A backpack for an air supply has a folded sheet-metal body, open at its left and right ends, and this piece closes the lower part of either opening, 40 a year. Heights count from the ground under the pack's feet: the floor's underside is at 25 mm, the floor is 1.2 mm thick with a 3 mm inside bend, and another closing piece takes over at 240 mm. The inner faces of front sheet and rear lid stand 137.6 mm apart, M4 screws come through both at heights of 100 and 210 mm and through the floor at mid-depth, all 8 mm in from the sheet's edge, and there is room for 17 mm inward and 15 mm outward; it takes knocks indoors but no load from the equipment.

The piece has to close an opening, hold five screws and survive knocks. At 40 a year a mould isn't worth making, so it is printed in PA12 powder, sanded and painted.

The screw positions are the same at front and rear. I keep the shape symmetrical about mid-depth, and one piece then fits both ends of the pack.

A flange reaches 16 mm in behind the sheet. Behind each screw it has an 11 mm boss with a 5 mm hole for a heat-set M4 insert, since threads cut in nylon wear when a cover is opened often. Outside, the piece stands 10 mm proud, with an 8 mm bevel that leaves no square edge to catch. The outer wall is 2.2 mm, less a 0.6 mm panel recess.

The top end would be a floppy open channel, so a 2 mm web closes it. It stops at 239.85 mm, just short of the next piece.

The part in build123d (millimetres):

```python
"""Lower side."""

import math
from functools import cache
from build123d import *

INSERT_LENGTH = {2: 3, 3: 6, 4: 6, 5: 8, 6: 10}
PACK_HALF, PACK_DEPTH, PACK_FOOT, PACK_CROWN = 152, 140, 25, 470
PACK_R = PACK_DEPTH / 2
SKIN = 1.2
SKIN_BEND = 3
SIDE, SIDE_WALL, SIDE_BEVEL, SIDE_FLANGE, SIDE_SEAM = 10, 2.2, 8, 16, 240
SIDE_SCREW_X, SIDE_SCREWS, CROWN_SCREWS = 144, (100, 210, 320, 405), (45, 135)
LID_CLIPS = (*SIDE_SCREWS[:3], 430)
PANEL_WIDTH, PANEL_Z, RING_D = 76, (60, 372), 94
X, Y, Z = Vector(1, 0, 0), Vector(0, 1, 0), Vector(0, 0, 1)
CUT = Mode.SUBTRACT
UPRIGHT = (Align.CENTER, Align.CENTER, Align.MIN)


def polar(r, angle, centre=(0, 0)):
    return centre[0] + r * math.cos(math.radians(angle)), centre[1] + r * math.sin(math.radians(angle))


def spot(at, way, x=None):
    """A place whose z points along way."""
    return Location(Plane(origin=at, z_dir=way, x_dir=x))


def post(d, at, way, length, mode=Mode.ADD):
    with Locations(spot(at, way)):
        Cylinder(d / 2, length, align=UPRIGHT, mode=mode)


def bore(d, at, way, length):
    post(d, at, way, length, CUT)


def insert_hole(size, at, way):
    """For a heat-set insert; way points out of the face."""
    bore(size + 1, at, -Vector(way), INSERT_LENGTH[size] + 2)


def block(xs, ys, zs, mode=Mode.ADD, r=0, along=Axis.Z):
    """A box between its limits, with the edges along one axis rounded."""
    box = Solid.make_box(*(abs(b - a) for a, b in (xs, ys, zs)), Plane(origin=[min(v) for v in (xs, ys, zs)]))
    add(box.fillet(r, box.edges().filter_by(along)) if r else box, mode=mode)


def prism(face, start, end, plane=Plane.XY, mode=Mode.ADD):
    """The outline, laid on the plane, from start to end along its normal."""
    extrude(plane.offset(start) * face, end - start, dir=plane.z_dir, mode=mode)


def polygon(*points):
    return Face(Wire.make_polygon(points))


def belt(*discs):
    """The outline of a belt laid anticlockwise round discs (x, y, radius): radius 0 is a corner, a negative one a hollow."""
    pairs = list(zip(discs, discs[1:] + discs[:1]))
    normals = [math.degrees(math.atan2(b[1] - a[1], b[0] - a[0]) - math.acos((a[2] - b[2]) / math.dist(a[:2], b[:2]))) for a, b in pairs]
    edges = []
    for (a, b), before, now in zip(pairs, normals[-1:] + normals, normals):
        turn = (now - before) % 360 if a[2] > 0 else -((before - now) % 360)
        if a[2]:
            edges.append(Edge.make_three_point_arc(*[polar(a[2], before + turn * t, a) for t in (0, 0.5, 1)]))
        edges.append(Edge.make_line(polar(a[2], now, a), polar(b[2], now, b)))
    return Face(Wire(edges))


def oblong(width, height, r=0, at=(0, 0)):
    return belt(*[(at[0] + i * (width / 2 - r), at[1] + j * (height / 2 - r), r) for i, j in ((1, 1), (-1, 1), (-1, -1), (1, -1))])


FRONT = Plane(origin=(0, 0, 0), x_dir=X, z_dir=-Y)  # outlines in (x, z); the normal points to -y


def side_outline(inset):
    """Of a pack side, in (depth from the middle, height)."""
    r, foot = max(SKIN + SKIN_BEND - inset, 1), PACK_FOOT + inset
    half = PACK_R - inset
    return belt((0, PACK_CROWN, half), (r - half, foot + r, r), (half - r, foot + r, r))


def side_seats(rear):
    """Insert mouths and normals round a side's flange; rear is the sign of x toward the lid."""
    z, half = SIDE_SCREW_X - PACK_HALF, PACK_R - SKIN
    walls = [(Vector(s * half, y, z), X * s) for s in (-1, 1) for y in (LID_CLIPS if s == rear else SIDE_SCREWS)]
    crown = [(Vector(*polar(half, a, (0, PACK_CROWN)), z), Vector(*polar(1, a), 0)) for a in CROWN_SCREWS]
    return [*walls, *crown, (Vector(0, PACK_FOOT + SKIN, z), -Y)]


def pack_side(low, high, port=None, rear=1):
    """The part of a bevelled side between two heights. x is the depth from the pack's middle, y the height above the ground; z points away from the pack, from 0 at the sheet's edge."""
    with BuildPart() as side:
        prism(side_outline(0), 0, SIDE - SIDE_BEVEL)
        loft([Plane.XY.offset(SIDE - SIDE_BEVEL) * side_outline(0), Plane.XY.offset(SIDE) * side_outline(SIDE_BEVEL)], ruled=True)
        prism(side_outline(SKIN), -SIDE_FLANGE, 0)
        inside, roof = SKIN + SIDE_WALL - 0.4, SIDE - SIDE_WALL
        prism(side_outline(inside), -SIDE_FLANGE, SIDE - SIDE_BEVEL, mode=CUT)
        loft([Plane.XY.offset(SIDE - SIDE_BEVEL) * side_outline(inside), Plane.XY.offset(roof) * side_outline(inside + SIDE_BEVEL - SIDE_WALL)], ruled=True, mode=CUT)
        prism(oblong(PANEL_WIDTH, PANEL_Z[1] - PANEL_Z[0], 4, (0, sum(PANEL_Z) / 2)), SIDE - 0.6, SIDE, mode=CUT)
        seam = [(SKIN + 1 - PACK_R, -6), (SKIN + 1 - PACK_R, SIDE - SIDE_BEVEL), (SIDE_BEVEL + 1 - PACK_R, SIDE - 1)]
        prism(polygon(*seam, *[(-x, z) for x, z in seam[::-1]]), -SIDE_SEAM - SIDE_WALL, SIDE_WALL - SIDE_SEAM, FRONT)
        post(RING_D, (0, PACK_CROWN, SIDE), Z, 2)
        bore(RING_D - 8, (0, PACK_CROWN, SIDE + 1), Z, 1)
        for at, way in side_seats(rear):
            post(11, at - way, -way, 9)
            insert_hole(4, at + way * 0.01, way)
        if port:
            bore(port[1], (0, port[0], 0), Z, SIDE + 2)
        block((-PACK_DEPTH, PACK_DEPTH), (low, high), (-SIDE_FLANGE, 2 * SIDE), Mode.INTERSECT)
    return side.part


@cache
def make_lower_side():
    return pack_side(PACK_FOOT, SIDE_SEAM - 0.15)


result = make_lower_side()
```
